A gauge housing has to be bolted to a panel through a separate foot piece. Take X along the gauge's two ports and Y across them, from the centre. The panel has holes for No. 10 or M5 screws at X ±9.525, Y ±44.45, driven from above past a housing that reaches Y ±36.8. The housing's underside offers a flat pad, 26 mm in X by 34 in Y, with M4 threads 7 mm deep at X ±7.5, Y 0. A hand may push with 100 N at a port's mouth, 60 mm out in X and 31.5 above the pad, and a cable may pull up with 100 N at the middle. The panel space is 115 mm wide in Y. It is used indoors, and 3,000 are made a year.

The housing is screwed on from below, so the screw heads need room over the panel. A strip of 2 mm S235 with a joggle at each end gives it: the middle lies 6 mm up, and a 3.1 mm M4 head keeps 2.9 mm clear.

The feet begin at Y 36.8, just outside the housing, and a driver comes straight down on their 5.3 mm holes. These stay 3.4 mm from the bend. The whole is 101.6 × 38.1 mm.

The weakest section runs through the two 4.5 mm holes, where 18 of the neck's 27 mm remain. With 100 N up, it sees at most 100 × 88.9 / 4 / 12 mm³ = 185 MPa, under the yield of 235. The 100 N push at a port twists the neck with about 100 × 60 / 2 / 36 mm³ = 83 MPa of shear. It also bends the full width beside the holes with up to 100 × 88.9 / 4 / 18 mm³ = 123 MPa; together that is √(123² + 3 × 83²) = 190 MPa, still under the yield.

The blank is laser cut, and an offset die presses both bends of a step in one stroke. Inner radii are 1.6 mm, close to the thickness. Powder coat keeps off rust.

CAD program (FreeCAD, mm):

```python
"""Bracket."""

import math

import FreeCAD as App
import Part
from FreeCAD import Vector

BRACKET_T, BRACKET_BEND = 2, 1.6
BRACKET_L, BRACKET_W, BRACKET_H, BRACKET_R = 101.6, 38.1, 8, 3
STEP_Y, NECK_Y, NECK_W = 36.8, 27.5, 27  # the neck runs on straight under the housing
FOOT_GRID, FOOT_HOLE = (19.05, 88.9), 5.3  # for No. 10 or M5 screws
BRACKET_SCREWS, M4_CLEAR = [(-7.5, 0), (7.5, 0)], 4.5


def rounded_face(corners):
    """A flat face from (point, radius) corners; radius 0 leaves a corner sharp."""
    bends = []
    for i, (point, radius) in enumerate(corners):
        a = (corners[i - 1][0] - point).normalize()
        b = (corners[(i + 1) % len(corners)][0] - point).normalize()
        half = a.getAngle(b) / 2
        setback = radius / math.tan(half)
        middle = point + (a + b).normalize() * (radius / math.sin(half) - radius)
        bends.append((point + a * setback, middle, point + b * setback, radius))
    edges = []
    for i, (start, middle, end, radius) in enumerate(bends):
        edges.append(Part.LineSegment(bends[i - 1][2], start).toShape())
        if radius > 0:
            edges.append(Part.Arc(start, middle, end).toShape())
    return Part.Face(Part.Wire(edges))


def bracket_strip(length, width):
    """The bent sheet, drawn from the side as (y, z, radius) corners."""
    inner, outer = BRACKET_BEND, BRACKET_BEND + BRACKET_T
    half = [
        (STEP_Y - BRACKET_T, BRACKET_H - BRACKET_T, inner),
        (STEP_Y - BRACKET_T, 0, outer),
        (length / 2, 0, 0),
        (length / 2, BRACKET_T, 0),
        (STEP_Y, BRACKET_T, inner),
        (STEP_Y, BRACKET_H, outer),
    ]
    section = half + [(-y, z, r) for y, z, r in reversed(half)]
    face = rounded_face([(Vector(-width / 2, y, z), r) for y, z, r in section])
    return face.extrude(Vector(width, 0, 0))


shoulder = STEP_Y - BRACKET_T - BRACKET_BEND
quarter = [
    (BRACKET_W / 2, BRACKET_L / 2, BRACKET_R),
    (BRACKET_W / 2, shoulder, 0),
    (NECK_W / 2, NECK_Y, BRACKET_R),
]
side = quarter + [(x, -y, r) for x, y, r in reversed(quarter)]
outline = side + [(-x, y, r) for x, y, r in reversed(side)]
plan = rounded_face([(Vector(x, y, 0), r) for x, y, r in outline])
bracket = bracket_strip(BRACKET_L, BRACKET_W).common(plan.extrude(Vector(0, 0, BRACKET_H)))

holes = [
    Part.makeCylinder(FOOT_HOLE / 2, BRACKET_H, Vector(x * FOOT_GRID[0] / 2, y * FOOT_GRID[1] / 2, 0))
    for x in (-1, 1)
    for y in (-1, 1)
]
holes += [Part.makeCylinder(M4_CLEAR / 2, BRACKET_H, Vector(x, y, 0)) for x, y in BRACKET_SCREWS]

result = bracket.cut(holes).removeSplitter()
Part.show(result)
```
